Two wheels at the back of a toy share this axle, which turns in 2.3 mm holes in two plywood plates with outer faces 27.8 mm apart. Each wheel has a blind bore that ends 9.7 mm in from its boss's inner face: 2.2 mm wide at first, then 1.99 mm over the last 4 mm. A child presses the wheels on by thumb until they stop, and they must then run free of the plates but not wander. Each wheel bears up to 3 N, 7.3 mm outside its plate. The yearly need is 50,000.

The wheels are pushed on until they stop, so the axle's length sets their play. Plates and bores add up to 27.8 + 2 × 9.7 = 47.2 mm; at 48 mm the wheels keep 0.8 mm between them, or 0.4 mm a side.

It is 2 mm in diameter, running with 0.3 mm of play in the plates. The load is small: 3 N × 7.3 mm over 0.785 mm³ is 28 MPa, so plain cold-heading steel will do. It is soft enough to roll a knurl on each end, 2.1 mm over the crests and 3.5 mm long. The knurl passes the wide part of the bore freely and bites only in the last 4 mm, which keeps the force within a thumb's reach. The ends have 0.3 mm chamfers, and nickel plating protects the steel.

CAD program (OpenSCAD, mm):

```openscad
// Rear axle, drawn as a plain rod. The knurl to be rolled on each end, 2.1 mm over the crests and 3.5 mm long, is not drawn.

$fn = 96;

ROD_D = 2;
ROD_CHAMFER = 0.3;
REAR_AXLE_L = 48;

module rod(d, length, chamfer) {
    r = d / 2;
    rotate_extrude()
        polygon([
            [0, -length / 2],
            [r - chamfer, -length / 2],
            [r, -length / 2 + chamfer],
            [r, length / 2 - chamfer],
            [r - chamfer, length / 2],
            [0, length / 2]
        ]);
}

rod(ROD_D, REAR_AXLE_L, ROD_CHAMFER);
```
